The cupboard behind a desk's knee recess needs a shelf, and the same piece has to stop the door. Datums are the closed door's rear face and the doorway's centre line.

The walls are 272 apart, with trenches 6 deep and 16.2 high that run out at the rear. The case back is 215 behind the door. The doorway is 200 wide and centred, with hinges on the right.

A magnetic catch hangs under the shelf near the left edge of the door. Its 2.9 x 13 screws pass through ears 3 thick, 58 and 82 left of centre and 8.1 back. The door's thickness and the set of its hinges will vary by a few tenths, and it must not bind on the hinge side. Allow 50 N of contents. It is hidden when the door is shut. 100 a year.

Contents of 50 N over 272 bend a 16 mm board by next to nothing: 1,700 N·mm on a section modulus of 9,170 mm³ is 0.2 MPa. The trench height therefore sets the thickness, and hidden pine will do. It is glued up from strips and sawn to 283 x 215, which puts 5.5 into each trench.

The front edge is the door stop. If the whole edge touched, a slightly thick door would meet it first by the hinges and strain them before the catch closed. So within the doorway only the 60 mm at its left stays at full depth. From there to beyond the right side of the doorway the edge is cut back 1.5.

The door then lands next to the catch, where the magnet pulls and the lever from the hinges is longest. Two pilots for the catch go 10.5 up from below and don't break through the top.

The model, in CadQuery:

```python
"""Shelf."""

import cadquery as cq

CUTTER_R = 4  # corners of trenches and notches
TOP_D = 380
OVERHANG = 15
T, BACK_T = 16, 6
KNEE_W, KNEE_D = 272, 125
CASE_D = TOP_D - OVERHANG
INSIDE_D = CASE_D - BACK_T
TRENCH = 6
END_ROOM = 0.5  # left at a sawn end
HOUSED = TRENCH - END_ROOM
PILOT = 0.7
CATCH_SCREW = (2.9, 13)
STILE_W = 36
FRAME_T = 19
DOOR_T = FRAME_T  # it shuts against the shelf's edge
DOORWAY_W = KNEE_W - 2 * STILE_W
SHELF_Y = KNEE_D + FRAME_T
SHELF_L, SHELF_D = KNEE_W + 2 * HOUSED, INSIDE_D - SHELF_Y
SHELF_LAND, SHELF_EASE = 60, 1.5  # the edge stops the door by the catch only, and stands clear of its hinge side
CATCH_X = -70
CATCH_W = 13
CATCH_EAR = 3
CATCH_HX = 24
CATCH_PROUD = 0.8
STRIKE_T = 1.2
CATCH_Y = KNEE_D + DOOR_T + STRIKE_T
CATCH_MIDDLE = (CATCH_W + CATCH_PROUD) / 2
CATCH_HOLES = [(CATCH_X + s * CATCH_HX / 2, CATCH_Y + CATCH_MIDDLE - SHELF_Y) for s in (-1, 1)]


def recess(x, y, depth, face, radius=CUTTER_R):
    """A routed trench, rebate or pocket, down from the face."""
    return (
        cq.Workplane("XY", origin=(x[0], y[0], face - depth))
        .box(x[1] - x[0], y[1] - y[0], depth, centered=False)
        .edges("|Z")
        .fillet(radius)
    )


def pilot_depth(screw, through):
    return screw[1] - through + 0.5


SHELF_RELIEF = ((SHELF_LAND - DOORWAY_W / 2, DOORWAY_W / 2 + CUTTER_R), (-8, SHELF_EASE), T)

shelf = (
    cq.Workplane("XY")
    .box(SHELF_L, SHELF_D, T, centered=(True, False, False))
    .cut(recess(*SHELF_RELIEF, T))
)

# Pilot holes for the catch, up from the underside
pilots = (
    cq.Workplane("XY")
    .pushPoints(CATCH_HOLES)
    .circle(CATCH_SCREW[0] * PILOT / 2)
    .extrude(pilot_depth(CATCH_SCREW, CATCH_EAR))
)

result = shelf.cut(pilots)
```
